- Sits on top of a drone propeller and spreads the force of the screws that hold it to the motor.
- Propeller hub: carbon fibre, 22 mm across, 5.5 mm thick.
- The motor's 4 mm shaft comes up through the hub and stands 1 mm above it.
- Two M3 × 12 screws, 12 mm apart about the shaft, with heads 5.7 mm across, go through into the motor. At least 4 mm of each must end up in its thread.
- Thrust pulls the propeller upward with 22 N; drive torque is 0.4 N m.
- Turns at up to 6,180 rpm, so balance counts.
- 120 needed yearly.

Screw heads alone would dig into the carbon, so the cover is a plain disc over nearly the whole hub, 20 mm in diameter. The heads reach 8.9 mm from the axis and sit fully on its flat, inside a 0.6 mm chamfer.

Screw length limits the thickness: 12 less the 5.5 mm hub and 4 mm of thread leaves 2.5. At 2 mm, 4.5 mm stays in the motor.

The disc is turned from 6061 bar, which keeps it concentric and so in balance. A 4.2 mm bore lets the shaft's end stand inside it without touching, so that all the clamping force lands on the propeller. Two 3.2 mm holes are drilled opposite each other. The load is small, 11 N of thrust a screw, and aluminium keeps the turning mass down.

The model, in CadQuery:

```python
"""Propeller cover."""

import cadquery as cq

M3_CLEAR = 3.2
PROP_PILOT = 4
PROP_SCREWS = 12
COVER_D, COVER_T = 20, 2

COVER_BORE = PROP_PILOT + 0.2

cover = (
    cq.Workplane("XY")
    .circle(COVER_D / 2)
    .extrude(COVER_T)
    .faces(">Z")
    .edges()
    .chamfer(0.6)
    .faces(">Z")
    .workplane()
    .hole(COVER_BORE)
    .pushPoints([(-PROP_SCREWS / 2, 0), (PROP_SCREWS / 2, 0)])
    .hole(M3_CLEAR)
)

result = cover
```
